- Rear wheel of a light toy that runs on tile, laminate and lino. It only follows.
- Turns on a fixed steel pin of 1.5 mm, whose axis is 4.5 mm above the floor.
- Room along the pin: 2.7 mm, between a plastic lug and the pin's head (2.8 mm across).
- The toy's underside is 6 mm above the axis.
- Carries about 0.2 N; turns at about 570 rpm at 0.27 m/s, forward and back.
- Dust and hair on the floor, no upkeep.
- The maker needs 200,000 a year.

At 0.2 N strength hardly matters; the wheel has to turn freely, dry, for the life of the toy. Acetal on steel does that without a bush, so the whole wheel is one moulding.

The axis height makes it 9 mm in diameter. The bore is 1.6 mm on the 1.5 mm pin. The hub is 2.4 mm long in 2.7 mm of room, so it can't bind between lug and pin head, and its faces are only 3.6 mm across to keep rubbing close to the axis.

The rim is 2 mm wide, 0.2 mm inside the hub's faces on each side, so it never touches the lug. Its edges are rounded by 0.7 mm to ride over joints in the floor. Between hub and rim the web thins to 1.2 mm, the same as the rim's depth. The section stays even, and the tread cools round. Both sides are alike, so it can't be fitted the wrong way.

CAD program (build123d, mm):

```python
"""Idler. The pin's axis is Z; the origin lies on it, midway between the hub's faces."""

import math
from build123d import *

SHAFT_D = 1.5
GEAR_PLAY = 0.05  # radial play of the bore on the pin
RUNNING = SHAFT_D + 2 * GEAR_PLAY
IDLER_D = 9
IDLER_W = 2.4


def outline(points, grow=0.0):
    """A closed wire through (x, y, corner radius), grown outward."""
    spots = [Vector(*p[:2]) for p in points]
    sense = math.copysign(1, sum(a.cross(b).Z for a, b in zip(spots, spots[1:] + spots[:1])))
    corners = []
    for k, point in enumerate(points):
        u, v = (spots[k] - spots[k - 1]).normalized(), (spots[(k + 1) % len(spots)] - spots[k]).normalized()
        turn = math.atan2(u.cross(v).Z, u.dot(v))
        at = spots[k] + (u + v).normalized().cross(Vector(0, 0, sense)) * (grow / math.cos(turn / 2))
        r = point[2] + grow * math.copysign(1, turn * sense) if len(point) > 2 and point[2] else 0
        run = r * abs(math.tan(turn / 2))
        corners.append((at - u * run, at + (v - u).normalized() * (r / math.cos(turn / 2) - r), at + v * run) if r else (at, None, at))
    edges = []
    for (start, middle, end), following in zip(corners, corners[1:] + corners[:1]):
        if middle is not None:
            edges.append(Edge.make_three_point_arc(start, middle, end))
        edges.append(Edge.make_line(end, following[0]))
    return Wire(edges)


def turned(profile):
    """A body of revolution about Z, from (radius, z, corner radius)."""
    return Solid.revolve(Face(Plane.XZ * outline(profile)), 360, Axis.Z)


half, rim = IDLER_W / 2, IDLER_D / 2
side = [(RUNNING / 2, half - 0.15), (RUNNING / 2 + 0.15, half), (1.8, half), (2, 0.6), (rim - 1.4, 0.6), (rim - 1.2, half - 0.2), (rim, half - 0.2, 0.7)]
with BuildPart() as idler:
    add(turned([*side, *((r, -z, *rest) for r, z, *rest in reversed(side))]))

result = idler.part
```
